- Inner rear cover of a running robot's left shin. It keeps fingers and dust off the ankle's cranks and rods.
- Datum: middle of the knee's axis; x out, y back, z up.
- Meets the outer cover at x = 0, with screws into it at (y, z) = (37, -55) and (43.5, -192), and the front cover at y = -21.
- The frame offers an M3 thread at (-9, -292) in a face at x = -22.1.
- The knee drive, 96 mm across, turns about the datum through 130°.
- A crank turns about a fore-and-aft axis at x = 0, z = -153. Its rod end reaches 34 mm inward, between y = 31 and 37.
- The rod leaves downward to the heel, at x = -16, y = 19, z = -320. The foot pitches about (y, z) = (-8, -320) and rolls about an axis 13 mm lower.
- 30 needed yearly.

This cover has to clear a moving rod end without making the calf fat. Its section is therefore a rounded rectangle, 83 mm wide and about 107 mm deep at the crank together with its neighbours. An ellipse of that size would reach only 29 mm inward at y = 37, and the rod end needs 34. A back fullness of 3.6 at z = -150 and 3.2 at z = -190 would put the inner face only about 34.6 mm inward there. The 0.6 mm left is too little: sintering scatters by 0.3 mm and the rod's twist on its ball takes the rest, so it would rub. The section's back fullness is therefore 4.6 and 4.2; that leaves about 2.5 mm and makes the calf no wider. The outer cover's designer is asked for the same two figures, so that both halves of the calf match.

It is sintered in PA12 with a 2 mm wall and painted; 30 a year leave a mould unpaid.

Three screws hold it. Two go through posts into the outer cover, and one clamps the lower end to the frame, where the shell is narrow and would otherwise flap. Each head sits in a 6.4 mm well on a 2 mm floor, so nothing stands out on the side that passes the other leg.

At the top a 103 mm bore leaves 3.5 mm round the knee drive. At the bottom a cheek reaches down over the ankle, while the heel side is cut away for the rod and the foot. This leaves about the lowest 30 mm of the rod bare, so the cover doesn't keep fingers off it there, and a rising heel can crush them; the foot moves too far for a rigid guard. A 20 mm stick-on sign, ISO 7010 W024, therefore warns of crushed hands on the cover's back above the cut, and hands stay away from the heel until the robot's battery is out. The sign lies in a seat 0.7 mm deep, so that its edges don't catch and peel. A shallow line, 0.7 mm deep, runs down the flank.

CAD program (FreeCAD, mm):

```python
"""Left inner calf."""

import math
import FreeCAD as App
import Part
from FreeCAD import Vector

SHIN = 320
WALL = 2
SCORE = 0.7
SCORE_W = 1.2
SHIN_ROWS = [(26, -30, 30, -66, 10, (2.4, 3, 0.06)), (0, -38, 38, -63, 30, (2.7, 3, 0.06)), (-40, -42, 46, -58, 47, (3.3, 4.4, 0.06)), (-90, -42, 45.5, -55, 54.5, (3.2, 4, 0.05)),
             (-150, -41, 42, -54.5, 53, (3.5, 4.6, 0.03)), (-190, -38, 39, -52, 48, (3.3, 4.2, 0.03)), (-230, -33, 34, -48, 41, (3.2, 3.6, 0.03)), (-280, -29.5, 29.5, -42, 33, (4, 4.8)), (-330, -27, 27, -35, 22, 4.5)]  # the back is full at -150 and -190 to clear the rod end
KNEE_R = 48
KNEE_BOSS_X = 32.6
CALF_LINE = [(20, -40), (27, -110), (25, -170), (16, -235), (4, -290), (-3, -328)]  # y, z
SIGN_SEAT = [(-23.5, -270, 1), (-2.5, -270, 1), (-13, -251.8, 1)]  # x, z, radius; takes the 20 mm sign that warns of crushed hands
CLEAR = {2: 2.2, 2.5: 2.9, 3: 3.4, 4: 4.5, 5: 5.5}
POST_D = 9
WELL_D = 6.4
FLOOR = 2
BUSH_L = 11
BUSH_FLANGE = (18, 1)
END_PLAY = 0.2
BLOCK = (20, 2 * BUSH_L)
FORK_GAP = BLOCK[0] + 2 * BUSH_FLANGE[1] + END_PLAY
FORK_HALF = FORK_GAP / 2 + BUSH_L
SHIN_SPLIT = -21
CALF_ANCHORS, CALF_JOINTS = [(-9, -292)], [(37, -55), (43.5, -192)]
FAR = 600


def outline(*corners):
    """A polygon of corners (u, v) or (u, v, radius)."""
    spots, edges, ends = [Vector(c[0], c[1], 0) for c in corners], [], []
    for k, corner in enumerate(corners):
        here = spots[k]
        back, on = (spots[k - 1] - here).normalize(), (spots[(k + 1) % len(spots)] - here).normalize()
        r, half = corner[2] if len(corner) > 2 else 0, back.getAngle(on) / 2
        ends.append((here + back * (r / math.tan(half)), here + on * (r / math.tan(half))))
        if r:
            middle = here + (back + on).normalize() * (r / math.sin(half) - r)
            edges.append(Part.Arc(ends[-1][0], middle, ends[-1][1]).toShape())
    edges += [Part.LineSegment(a[1], b[0]).toShape() for a, b in zip(ends, ends[1:] + ends[:1]) if (a[1] - b[0]).Length > 1e-6]
    return Part.Face(Part.Wire(Part.sortEdges(edges)[0]))


def pad(face, axis, a, b):
    """Extrudes a face along an axis from a to b. It is drawn in (y, z) across x and in (x, z) across y."""
    way, turn = {"x": (Vector(1, 0, 0), App.Rotation(Vector(1, 1, 1), 120)),
                 "y": (Vector(0, 1, 0), App.Rotation(Vector(1, 0, 0), 90))}[axis]
    placed = face.transformed(App.Placement(way * min(a, b), turn).toMatrix())
    return placed.extrude(way * abs(b - a))


def band(spots):
    """The strip that a score takes along a line."""
    curve = Part.BSplineCurve()
    curve.interpolate([Vector(u, v, 0) for u, v in spots])
    return Part.Face(Part.Wire([curve.toShape()]).makeOffset2D(SCORE_W / 2))


def score(part, face, axis, a, b, under):
    """Sinks a face into the skin, down to the body that lies under it."""
    return part.cut(pad(face, axis, a, b).cut(under))


def rods(d, spots, a, b):
    """Cylinders along x from a to b, at spots (y, z)."""
    circles = [Part.Circle(Vector(u, v, 0), Vector(0, 0, 1), d / 2) for u, v in spots]
    return [pad(Part.Face(Part.Wire([c.toShape()])), "x", a, b) for c in circles]


def section(z, x0, x1, y0, y1, front, back, flute):
    """A closed curve at height z, with its own fullness in front and behind."""
    spots = []
    for k in range(24):
        c, s = math.cos(math.radians(15 * k + 52.5)), math.sin(math.radians(15 * k + 52.5))
        n = back if s > 0 else front
        r = (abs(c) ** n + abs(s) ** n) ** (-1 / n) * (1 - flute * {12: 0.6, 13: 1, 16: 1, 17: 0.6}.get(k, 0))
        spots.append(Vector((x0 + x1) / 2 + (x1 - x0) / 2 * r * c, (y0 + y1) / 2 + (y1 - y0) / 2 * r * s, z))
    curve = Part.BSplineCurve()
    curve.interpolate(Points=spots, PeriodicFlag=True, Parameters=[float(k) for k in range(25)])
    return Part.Wire([curve.toShape()])


def even(rows, count=18):
    """Rows at even steps, on curves that pass through the given ones and never overshoot them."""
    steps = [math.hypot(b[0] - a[0], max(abs(v - u) for u, v in zip(a[1:5], b[1:5]))) for a, b in zip(rows, rows[1:])]
    rates = [[(v - u) / h for u, v in zip(a, b)] for a, b, h in zip(rows, rows[1:], steps)]
    slopes = [rates[0], *([2 * p * q / (p + q) if p * q > 0 else 0 for p, q in zip(a, b)] for a, b in zip(rates, rates[1:])), rates[-1]]
    for i in range(count):
        s, k = i * sum(steps) / (count - 1), 0
        while k < len(steps) - 1 and s > steps[k]:
            s, k = s - steps[k], k + 1
        t, h = s / steps[k], steps[k]
        yield [(1 + 2 * t) * (1 - t) ** 2 * a + t * (1 - t) ** 2 * h * p + t * t * (3 - 2 * t) * b + t * t * (t - 1) * h * q
               for a, b, p, q in zip(rows[k], rows[k + 1], slopes[k], slopes[k + 1])]


def body(rows, wall=0):
    """A smooth solid through rows, from the top down. With a wall, the room inside it, which runs out at both ends."""
    rows = [[*r[:5], *(r[5] if isinstance(r[5], tuple) else (r[5], r[5])), 0][:8] for r in rows]
    rows = list(even(rows))
    if wall:
        near = [(rows[max(k - 1, 0)], rows[min(k + 1, len(rows) - 1)]) for k in range(len(rows))]
        rows = [[r[0], *(r[i] + (1 if i % 2 else -1) * wall * min(math.hypot(1, (b[i] - a[i]) / (b[0] - a[0])), 3) for i in range(1, 5)), *r[5:]]
                for r, (a, b) in zip(rows, near)]
        rows[0][0] += 0.3
        rows[-1][0] -= 0.3
    return Part.makeLoft([section(*r) for r in rows], True, False, False, 8)


def shin_openings():
    return [*rods(2 * KNEE_R + 7, [(0, 0)], -FAR, KNEE_BOSS_X),
            pad(outline((-60, -287), (-30, -289, 6), (-17, -SHIN - 5, 8), (5, -SHIN - 5, 8), (10, -297, 15), (45, -268), (45, -350), (-60, -350)), "x", -FAR, FAR)]  # cheeks over the ankle


def wells(part, spots, face):
    """Sunk screw holes whose floor lies on a face; the heads are on the outside."""
    for tool in rods(CLEAR[3], spots, face, face - FLOOR) + rods(WELL_D, spots, face - FLOOR, -FAR):
        part = part.cut(tool)
    return part


def make_left_inner_calf():
    part = body(SHIN_ROWS).common(Part.makeBox(FAR, FAR - SHIN_SPLIT, FAR, Vector(-FAR, SHIN_SPLIT, -FAR)))
    part = part.cut(pad(outline((-66, 32), (-49, 0, 40), (-32, -36), (20, -42), (60, -56), (60, 32)), "x", -FAR, FAR))  # slopes the top edge; the pointed lip that it leaves is on the front cover

    # the room, in which screw posts are left standing
    room = body(SHIN_ROWS, WALL)
    for post in rods(POST_D, CALF_JOINTS, -FAR, FAR) + rods(POST_D, CALF_ANCHORS, -FAR, -FORK_HALF):
        room = room.cut(post)
    part = part.cut(room)

    for opening in shin_openings():
        part = part.cut(opening)
    part = wells(part, CALF_JOINTS, 0)
    part = wells(part, CALF_ANCHORS, -FORK_HALF)

    under = body(SHIN_ROWS, SCORE)
    part = score(part, band(CALF_LINE), "x", -60, -15, under)
    return score(part, outline(*SIGN_SEAT), "y", 20, 60, under)


result = make_left_inner_calf()
Part.show(result)
```
